- Joins one corner of a cabinet's welded steel base to a levelling foot and a castor. 80 a year, half of them for left-hand and half for right-hand corners.
- Datum: the foot's axis, with x and y pointing inward under the cabinet.
- Above: the base's flat underside. One 80 mm wide tube runs along x and covers y −40 to 40. Another runs along y and covers x −40 to 40.
- Foot: M16 stem, adjustable, with a lock nut from below.
- Castor: axis at (65, 135), top plate 77 x 67, four M8 screws at 61.5 x 51.5, trail 30.
- Four M8 socket screws with 13 mm heads must pass upward at (±20, ±20).
- Load: 2 kN on the foot or on the castor.
- Workshop floor, indoors.

The castor sits beyond the tube, so the plate must carry it as a bracket. With the wheel trailing inward, the load acts 55 mm from the tube's edge: 2 kN x 55 mm on a section 128 mm long and 20 thick gives 13 N/mm².

Strength alone would allow thinner steel. The 20 mm come from the threads: they give the M16 stem 1.25 diameters of engagement. Two of the castor's screws lie under the tube at x 34, where no nut could be reached, so all four are tapped into the plate.

Four 15 mm holes let the post screws and their key through. The outline is laser cut from S235, which welds readily to the base, and the holes are drilled. Every hole goes straight through without a counterbore, so the same plate turned over fits the opposite hand.

The model, in CadQuery:

```python
"""Foot plate."""

import cadquery as cq

COUNTERBORE = {3: 6.5, 4: 8, 5: 10, 6: 11, 8: 15, 10: 18, 12: 20}
CELL = 40  # half the width of the base's tubes
FOOT_PLATE = 20
CASTOR_IN = (65, 135)
CASTOR_HOLES = (61.5, 51.5)


def make_foot_plate():
    """The foot stands at its origin, the castor toward +x, +y."""
    x, y = CASTOR_IN
    return (
        cq.Workplane("XY")
        .polyline([(-CELL, -CELL), (CELL - 4, -CELL), (CELL - 4, y - 85), (x + 50, y - 45), (x + 50, y + 45), (-CELL, y + 45)])
        .close()
        .extrude(FOOT_PLATE)
        .edges("|Z")
        .fillet(4)
        .faces(">Z")
        .workplane(origin=(0, 0, FOOT_PLATE))
        .hole(16)
        .rarray(CELL, CELL, 2, 2)
        .hole(COUNTERBORE[8])
        .center(x, y)
        .rarray(CASTOR_HOLES[0], CASTOR_HOLES[1], 2, 2)
        .hole(8)
    )


result = make_foot_plate()
```
